A valve's PTFE diaphragm has a web only 0.4 mm thick, which liquid at up to 0.45 MPa pushes upward. This part backs it from the dry side and moves with it.
- Datum: the flat top of the diaphragm's plug, 9.2 mm across, with an M5 thread in its middle.
- From the plug's edge the web's dry side rises in a quarter circle of 3.4 mm radius, centred 8 mm from the axis at datum height. It then runs flat to a clamped rim of 22 mm inner diameter.
- The drive's stem is 8 mm thick and ends in an M5 stud. Its shoulder is 5.5 mm above the datum when the valve is shut.
- The stem pushes the plug shut with 153 N through this part, and lifts it by 2.5 mm.
- The space round it is 22 mm in bore and ends 10.5 mm above the datum.
- Acid vapour seeps through the web.
- Yearly need: 600.

Unbacked, the web would have to hold the pressure over the whole ring between plug and rim. This collar backs the inner half of that ring's width. Its underside has a hollow of 3.45 mm radius, 0.05 mm more than the web's own curve, so the liquid lays the web on it almost without stretching it.

At 16.6 mm across, it leaves 3 mm of web free between its rounded edge and the rim. In that gap the web bends as the valve lifts. Flat and held at both sides, it sees 0.45 × 3² / (2 × 0.4²) = 13 MPa in bending at full pressure, which is about where PTFE yields. So it creeps into a shallow arch: with 0.3 mm of rise it carries the pressure by a pull of 0.45 × 3² / (8 × 0.3 × 0.4) = 4 MPa, far below the 20 MPa or more at which PTFE tears. The outer lower edge is rounded by 0.3 mm, so that it does not cut the web.

The collar is 5.5 mm high and fills the space between stem and plug. Its 5.2 mm bore passes the M5 stud. The foot, 9.1 mm across, presses on the plug with 153 / 44 = 3.5 MPa.

PVDF is much stiffer than PTFE, and unlike steel it does not rust in the vapour that seeps through. The part is round and small, so it is turned from bar and parted off.

The part in OpenSCAD (millimetres):

```openscad
// Web support. It is clamped between stem and plug, and the liquid's pressure lays the web on its flank.
// The datum, the plug's flat top, is at z = CUP_Z = -13.

$fn = 96;

RIM_Z = -10;
WEB_T = 0.4;
WEB_R = 3;
SUPPORT_D = 16.6;  // the web spans 3 from its support to its rim
SUPPORT_BORE = 5.2;
SUPPORT_TOP = -7.5;
PLUG_D = 10;
CUP_Z = RIM_Z - WEB_R;

flank = WEB_R + WEB_T + 0.05;
hole = SUPPORT_BORE / 2;
edge = SUPPORT_D / 2;
crest = PLUG_D / 2 + WEB_R;
lip = CUP_Z + flank + edge - crest;

steps = $fn / 4;  // per quarter arc

rotate_extrude()
    polygon(concat(
        [[edge, SUPPORT_TOP], [hole, SUPPORT_TOP], [hole, CUP_Z]],
        // hollow flank that the web lies on
        [for (i = [0 : steps])
            let (a = 180 - 90 * i / steps)
            [crest + flank * cos(a), CUP_Z + flank * sin(a)]],
        // rounded lip
        [for (i = [1 : steps])
            let (a = -90 + 90 * i / steps)
            [crest + (edge - crest) * cos(a), lip + (edge - crest) * sin(a)]]
    ));
```
